A loose plastic lid must seal on the ground rim of a glass vacuum tank, starting with nothing but its own 11 N. The seal lies in a channel under the lid, 5 mm deep, whose outer wall measures 292 x 132 mm with R5 corners and whose inner wall measures 258 x 98 mm, with R7 corners in front and R17 behind. The rim is 15 mm wide, narrowing to 12.5 mm in places at the ends, with 0.8 mm chamfers, and must still enter the channel to locate the lid. At 80 kPa the air presses the lid down with 2 to 3 kN. Solvent vapour reaches the seal, and the lid must lift freely after venting. 500 a year are needed.

With 11 N over about 10,000 mm² of rim, first contact is only 0.001 MPa. Solid rubber would barely yield to that, so I choose soft closed-cell polyethylene foam of about 120 kg/m³, which should also bear solvent vapour for a run. Yet even this foam gives less than 0.01 mm under the lid's weight, in proportion to the 1 mm that I expect at 0.2 to 0.3 MPa; its softness helps only as the vacuum builds. So 11 N alone won't close a gap of 0.1 mm between foam and rim, and the need to start on it is not surely met: the user must press the lid down by hand as the pump starts, until the vacuum holds it.

It is 3 mm thick. That leaves 2 mm of the channel for the rim to enter before any load. Under vacuum the pressure is 0.2 to 0.3 MPa, and I expect the foam to give 1 mm, a third of its thickness; this needs a test.

A steel-rule die cuts it in one piece, without joints that could leak. The band is 17.8 mm wide in a 17 mm channel, 0.4 mm tight at each wall, so it stays up without glue and can be replaced by hand.

CAD program (OpenSCAD, mm):

```openscad
// Gasket.

$fn = 96;

GLASS_L = 290;
GLASS_W = 130;
GLASS_R = 4;
WALL = 15;
ROOM_L = GLASS_L - 2 * WALL;
ROOM_W = GLASS_W - 2 * WALL;
FRONT_R = 8;
REAR_R = 18;  // the rounder rear corners let the lid down one way round only
CHANNEL_PLAY = 1;
GASKET_T = 3;
GASKET_TIGHT = 0.4;
eps = 0.01;

// A centred rectangle as [x, y, radius], clockwise from the rear right.
function corners(length, width, front_r, rear_r, grow = 0) =
    let (x = length / 2 + grow, y = width / 2 + grow)
    [[x, y, rear_r + grow], [x, -y, front_r + grow], [-x, -y, front_r + grow], [-x, y, rear_r + grow]];

module rounded(points) {
    hull()
        for (p = points)
            translate([p[0] - sign(p[0]) * p[2], p[1] - sign(p[1]) * p[2]])
                circle(r = p[2]);
}

// The outer and the inner wall, which follow the glass.
function channel_walls(tight = 0) =
    let (play = CHANNEL_PLAY + tight)
    [corners(GLASS_L, GLASS_W, GLASS_R, GLASS_R, play), corners(ROOM_L, ROOM_W, FRONT_R, REAR_R, -play)];

module channel_outline(tight = 0) {
    walls = channel_walls(tight);
    difference() {
        rounded(walls[0]);
        rounded(walls[1]);
    }
}

module gasket() {
    linear_extrude(height = GASKET_T)
        channel_outline(GASKET_TIGHT);
}

gasket();
```
